A safety switch that locks a patient's restraint strap has to sit on a floor made of two pieces, and needs one level base across their joint. Take the joint as datum, on the centreline. Behind it is a metal deck with M6 threads 42 mm back at ±55 mm, for the base, and 24 mm back at ±26 mm, for the switch. Ahead of it is a plastic plate with M6 threads beneath it, 20 mm forward at ±55 mm, for the base, and a bolt line 41 mm forward on the centreline, for the switch. The switch is 72 mm wide and reaches from 34 mm back to 82 mm forward. The strap pulls it up with 1,000 N, 78 mm forward. Seat runners leave 280 mm of width. Five a year.

The pull tries to tip the switch up about its rear edge. Its front bolt takes 1,000 × 112 / 75 = 1.5 kN, straight through to the structure below, and the rear edge presses down with 0.5 kN. The base is therefore only squeezed, and acetal is ample.

I rout it from 10 mm white sheet, 136 x 116 mm, with corners of 5 mm. It reaches from 54 mm behind the joint to 62 mm ahead, so it bridges both floor pieces.

It has seven 6.6 mm holes. Four, at ±55 mm, fix the base by itself, outside the switch's body, so that the switch can be changed without disturbing it. The other three let the switch's own bolts pass into the metal below; no thread relies on plastic.

The model, in build123d:

```python
"""Interlock plate.

The origin is the middle of its underside, 4 mm ahead of the floor's joint; y runs to the rear, z up.
The y constants below are places on the whole machine, where the joint is at TONGUE_FRONT.
"""

import math
from collections import defaultdict
from typing import NamedTuple
from build123d import *

Z = Vector(0, 0, 1)
SIDES = (-1, 1)
CUT = Mode.SUBTRACT
CLEAR = {3: 3.4, 4: 4.5, 5: 5.5, 6: 6.6, 8: 9}
SUNK_HEAD = {6: (13.44, 3.72, 4)}
TONGUE_FRONT = -494
TUBE = 40
LATCH_PLATE_W, LATCH_PLATE_D, LATCH_PLATE_T, LATCH_PLATE_Y = 136, 116, 10, -498
LATCH_PLATE_X = 55
LATCH_PLATE_REAR = -452
LATCH_SCREW_X = 26
LATCH_SCREW_Y = -470
LATCH_STAY_Y = -535


class Bore(NamedTuple):
    """A hole drilled from at, along a direction; depth is that of its full diameter."""

    at: tuple
    along: Vector
    d: float
    depth: float
    tap: float = 0
    tap_depth: float = 0
    countersink: float = 0
    ream: bool = False
    flat: bool = False


def clear(at, along, size, depth, sunk=False):
    return Bore(at, along, CLEAR[size], depth, countersink=SUNK_HEAD[size][0] if sunk else 0)


def facing(at, normal, x=None):
    """The place at a point, with its z along normal."""
    return Plane(origin=at, x_dir=x, z_dir=normal).location


def outline(points, plane=Plane.XY):
    """A closed sketch through the points; a third number rounds that corner."""
    edges = rounded_path([Vector(p[0], p[1]) for p in points], [p[2] if len(p) > 2 else 0 for p in points], closed=True)
    face = Face(Wire(edges))
    return plane * (face if face.normal_at().Z > 0 else -face)


def rounded_path(corners, radii, closed=False):
    """Lines and arcs through corners."""
    stops = []
    for k, (corner, r) in enumerate(zip(corners, radii)):
        if not r or not closed and k in (0, len(corners) - 1):
            stops.append((corner, None, corner))
            continue
        a, b = (corners[k - 1] - corner).normalized(), (corners[(k + 1) % len(corners)] - corner).normalized()
        half = math.radians(a.get_angle(b)) / 2
        stops.append((corner + a * (r / math.tan(half)), corner + (a + b).normalized() * (r / math.sin(half) - r), corner + b * (r / math.tan(half))))
    edges = []
    for k, (start, middle, end) in enumerate(stops):
        if middle is not None:
            edges.append(Edge.make_three_point_arc(start, middle, end))
        if (closed or k + 1 < len(stops)) and (end - (following := stops[(k + 1) % len(stops)][0])).length > 1e-6:
            edges.append(Edge.make_line(end, following))
    return edges


def drill(holes):
    """Cuts the holes, with their threads at the major diameter."""
    kinds = defaultdict(list)
    for hole in holes:
        kinds[hole[2:]].append(facing(hole.at, hole.along))
    for (d, depth, tap, tap_depth, countersink, _, _), places in kinds.items():
        mouth = [(countersink / 2, 0), (d / 2, (countersink - d) / 2)] if countersink else [((tap or d) / 2, 0)]
        thread = [(tap / 2, tap_depth), (d / 2, tap_depth)] if tap and tap_depth < depth else []
        floor = (tap if tap and not thread else d) / 2
        cutter = Solid.revolve(outline([(0, 0), *mouth, *thread, (floor, depth), (0, depth)], Plane.XZ), 360, Axis.Z)
        add([cutter.moved(place) for place in places], mode=CUT)


def rounded_rectangle(w, h, r, plane=Plane.XY):
    return outline([(a * w / 2, b * h / 2, r) for a, b in ((-1, -1), (1, -1), (1, 1), (-1, 1))], plane)


def cut_length(section, length, holes=()):
    """A length of a section along z, drilled."""
    with BuildPart() as bar:
        extrude(section, length, dir=Z)
        drill(holes)
    return bar.part


FRONT_BAR_Y = TONGUE_FRONT - TUBE / 2
LATCH_FRONT_SCREWS = [(side * LATCH_PLATE_X, FRONT_BAR_Y) for side in SIDES]
LATCH_SCREWS = [*((side * LATCH_SCREW_X, LATCH_SCREW_Y) for side in SIDES), (0, LATCH_STAY_Y)]
LATCH_PLATE_SCREWS = [*LATCH_SCREWS, *LATCH_FRONT_SCREWS, *((side * LATCH_PLATE_X, LATCH_PLATE_REAR) for side in SIDES)]
LATCH_PLATE_HOLES = [clear((x, y - LATCH_PLATE_Y, LATCH_PLATE_T), -Z, 6, LATCH_PLATE_T) for x, y in LATCH_PLATE_SCREWS]
shape = rounded_rectangle(LATCH_PLATE_W, LATCH_PLATE_D, 5)
thickness = LATCH_PLATE_T
holes = LATCH_PLATE_HOLES

result = cut_length(shape, thickness, holes)
```
